- Needed: 400 a year, for a camera drone used outdoors.
- Job: hold the short end wall of a removable plastic shell to the frame plate.
- Datum: x = 0 on the wall's inner face at the plate, y = 0 on the centre line, z = 0 on the plate. Inward is -x.
- The wall is 1 mm thick and leans inward 3°. Two M3 nylon screws, 6 long, pass through it at y = ±18, z = 6, and are undone for service.
- Two 5 mm posts with M3 threads stand 0.8 mm out of the plate at (-6, ±27). Button-head screws, 5.7 mm across the head, hold the part there from above.
- Both ends of two shells have these same interfaces.
- A hard landing puts about 3 N on each shell screw.

With such light loads the part is mainly a bracket between two screw directions. I print it solid in ASA, flat on its base, with no tooling to pay for.

A base strip 8 mm wide and 1.6 mm thick joins everything. At the frame screws it grows into ears 8.4 mm across and 3.2 mm thick. In the underside of each ear a 5.5 mm seat fits over the end of the post and sets the lug's distance from the wall. A 45° cone above the seat avoids a ceiling that would need support.

Two posts, 8 mm wide and 10 mm high, stand behind the shell screws. Their faces lean 3° with the wall, so the thin sheet isn't bent when it is pulled tight. Threaded metal inserts in 4 mm through holes survive repeated opening.

The posts end at y = ±22, about 2 mm from the heads of the frame screws, so a driver reaches these from above.

The model, in build123d:

```python
"""Shell lug. Takes two screws of a shell's end wall, whose inner face stands at x = 0 at the plate."""

import math
from build123d import *

UP = (Align.CENTER, Align.CENTER, Align.MIN)
DOWN = (Align.CENTER, Align.CENTER, Align.MAX)
SIDES = (1, -1)
M3_CLEAR = 3.4
INSERT_D = 4
PLATE_T = 1.21
BAND_GAP = 0.3
PILOT_L, PILOT_HOLE = 2, 5.5  # the frame's posts end 2 mm above the plate's underside; the seats over them are 5.5 mm wide
SHELL_TAIL = 99
SHELL_NOSE = 92.5
END_DRAFT = 3
SHELL_WALL = 1
SHELL_SCREW_Z = 6
END_SCREW_Y = 18
RAIL_T = 1.6
POST_W = 8
POST_DEPTH = 5
POST_H = 10
LUG_W = 8
LUG_BOLT = (6, 27)
EAR_D = 8.4
EAR_T = 3.2


def tan(degrees):
    return math.tan(math.radians(degrees))


def on_end(y, z, end=1):
    """The spot on the outside of a shell's end wall at y and z, with x measured from the frame's centre, z from the plate, and the spot's own Z pointing out of the wall; end is 1 for the nose, -1 for the tail."""
    x = (SHELL_NOSE if end > 0 else SHELL_TAIL) - tan(END_DRAFT) * z
    return Plane((end * x, y, z), x_dir=(0, end, 0), z_dir=(end, 0, tan(END_DRAFT))).location


def ear_holes(bolts):
    """The lug's screw holes, each with a seat that fits over the end of a frame post."""
    depth = PILOT_L - PLATE_T + BAND_GAP
    with BuildPart() as holes:
        with Locations(*bolts):
            Cylinder(M3_CLEAR / 2, EAR_T, align=UP)
            Cylinder(PILOT_HOLE / 2, depth, align=UP)
        with Locations(*[(*at, depth) for at in bolts]):
            Cone(PILOT_HOLE / 2, M3_CLEAR / 2, (PILOT_HOLE - M3_CLEAR) / 2, align=UP)
    return holes.part


bolts = [(-LUG_BOLT[0], s * LUG_BOLT[1]) for s in SIDES]
with BuildPart() as lug:
    with BuildSketch():
        Rectangle(LUG_W, 2 * LUG_BOLT[1], align=(Align.MAX, Align.CENTER))
    extrude(amount=RAIL_T)
    with BuildSketch(), Locations(*bolts):
        Circle(EAR_D / 2)
        Rectangle(LUG_BOLT[0] - 1, EAR_D, align=(Align.MIN, Align.CENTER))
    extrude(amount=EAR_T)
    add(ear_holes(bolts), mode=Mode.SUBTRACT)
    with Locations(*[(0, s * END_SCREW_Y) for s in SIDES]):
        Box(POST_DEPTH + 0.3, POST_W, POST_H, align=(Align.MAX, Align.CENTER, Align.MIN))
    split(bisect_by=Plane((0, 0, 0), z_dir=(1, 0, tan(END_DRAFT))), keep=Keep.BOTTOM)
    with Locations(*[Pos(SHELL_WALL - SHELL_NOSE, 0) * on_end(s * END_SCREW_Y, SHELL_SCREW_Z) for s in SIDES]):
        Cylinder(INSERT_D / 2, 8, align=DOWN, mode=Mode.SUBTRACT)

result = lug.part
```
